Two 1.5 mm polycarbonate half shells butt along the keel of a drone's nose. The butt edge alone is too narrow a bond. This part ties the shells together from inside.

- Datum: y aft, z up from the ground, x from the seam.
- Shells' inner face on the seam: about z 193 at y -490, 166.5 at y -380 and 151 at y -183. At 10 mm to either side it lies 1.4 mm higher at the front and 0.4 mm at the rear.
- Free length: between a block ending at y -508 and one starting at y -181.
- A frame at y -380 leaves 1.25 mm over the shells' inner face, adhesive included.
- Load: at most 115 N across the seam, from the battery at 3 g.
- The shells warm in the sun and grow.
- 200 a year.

The part must follow a curved keel and grow with the shells, so it is polycarbonate like them. The sheet is drawn over a raised tool, which makes the inside of the bend follow the tool, and is then trimmed.

It runs from y -490 to -183, just short of the rear block. At 18 mm wide it laps each shell by 9 mm. The bond on one side is 307 x 9 = 2,760 mm², so 115 N gives 0.04 MPa; the width is for easy placing, not strength. The thickness follows from the frame: 0.9 mm plus a 0.25 mm adhesive line is 1.15 mm, under the 1.25 available. The adhesive line also takes up small steps between the two shells. No holes or folds are needed.

CAD program (build123d, mm):

```python
"""Front keel strip."""

import math
from bisect import bisect
from build123d import *

HULL = [(-530, 4, 217, 225, 221, 2, 2), (-520, 20, 205, 240, 221, 2, 2), (-500, 33, 195, 255, 222, 2, 2.1),
        (-450, 52, 180, 277, 223, 2.1, 2.2), (-380, 68, 165, 296, 223, 2.3, 2.3), (-280, 80, 153, 311, 222, 2.6, 2.5),
        (-170, 84, 149, 320, 222, 2.7, 2.8), (-60, 80, 149, 324, 230, 2.7, 3.3), (60, 74, 151, 318, 238, 2.8, 2.8),
        (160, 70, 158, 304, 242, 2.7, 2.3), (260, 64, 166, 290, 237, 2.5, 2.2), (360, 57, 175, 278, 232, 2.3, 2.2),
        (470, 48, 185, 271, 232, 2.2, 2.2), (640, 34, 202, 267, 236, 2.1, 2.1), (780, 22.3, 217.6, 262.2, 240, 2.1, 2.1),
        (808, 22, 218, 262, 240, 2.1, 2.1)]
PYLON = [(320, 13, 236, 272, 250, 2, 2), (390, 17, 232, 283, 250, 2, 2.4), (500, 18, 230, 303, 250, 2, 3.2),
         (603, 18.5, 230, 329, 250, 2, 5), (660, 18, 230, 356, 250, 2, 6), (705, 15, 230, 366, 250, 2, 6),
         (750, 10.5, 230, 368, 250, 2, 6), (783, 1.4, 232, 368, 250, 2, 6)]
HULL_WALL = 1.5
HULL_DRAFT = 0.03  # slope of keel and crown away from the parting plane
SEAM_STRIPS, STRIP_W, STRIP_T, STRIP_BOND = {"front keel": (-490, -183, -1), "rear keel": (68, 605, -1), "crown": (261, 575, 1)}, 18, 0.9, 0.25


def row_at(rows, y):
    """The row at y, on curves that pass through the given rows without overshoot and round the nose."""
    warp = lambda v: math.sqrt(max(v - rows[0][0] + 0.4, 0))
    us = [warp(r[0]) for r in rows]
    rates = [[(q - p) / (v - u) for p, q in zip(a, b)] for a, b, u, v in zip(rows, rows[1:], us, us[1:])]
    slopes = [rates[0], *([2 * p * q / (p + q) if p * q > 0 else 0 for p, q in zip(a, b)] for a, b in zip(rates, rates[1:])), rates[-1]]
    k = min(max(bisect(us, warp(y)) - 1, 0), len(rows) - 2)
    h = us[k + 1] - us[k]
    t = (warp(y) - us[k]) / h
    return (y, *((1 + 2 * t) * (1 - t) ** 2 * a + t * (1 - t) ** 2 * h * p + t * t * (3 - 2 * t) * b + t * t * (t - 1) * h * q
                 for a, b, p, q in list(zip(rows[k], rows[k + 1], slopes[k], slopes[k + 1]))[1:]))


def inner_row(rows, y, wall):
    """The row at y of the room that a wall of that thickness leaves."""
    near = [(row_at(rows, y + wall * math.sin(a)), wall * math.cos(a)) for a in (k * math.pi / 24 for k in range(-12, 13))]
    return (y, min(r[1] - d for r, d in near), max(r[2] + d for r, d in near), min(r[3] - d for r, d in near), *row_at(rows, y)[4:])


def hull_height(rows, x, y, wall, way):
    """z of the crown (way 1) or the keel (way -1) inside a wall."""
    _, half, keel, crown, mid, below, above = inner_row(rows, y, wall)
    n, high = (above, crown - mid) if way > 0 else (below, keel - mid)
    return mid + (high - way * HULL_DRAFT * abs(x)) * max(1 - (abs(x) / half) ** n, 0) ** (1 / n)


def seam_line(y, way, wall, width=STRIP_W):
    """Across keel or crown, so far inside the skin; the crown runs up the pylon's ridge."""
    bodies = [HULL, PYLON] if way > 0 and y > PYLON[0][0] + 10 else [HULL]
    return Edge.make_spline([Vector(x, y, max(hull_height(rows, x, y, wall, way) for rows in bodies)) for x in (width * k / 6 for k in range(-3, 4))], parameters=list(range(7)))


name = "front keel"

y0, y1, way = SEAM_STRIPS[name]
sections = []
for k in range(61):
    outer, inner = (seam_line(y0 + (y1 - y0) * k / 60, way, HULL_WALL + STRIP_BOND + t) for t in (0, STRIP_T))
    sections.append(Wire([outer, Edge.make_line(outer @ 1, inner @ 1), inner, Edge.make_line(inner @ 0, outer @ 0)]))
with BuildPart() as strip:
    add(Solid.make_loft(sections))

result = strip.part
```
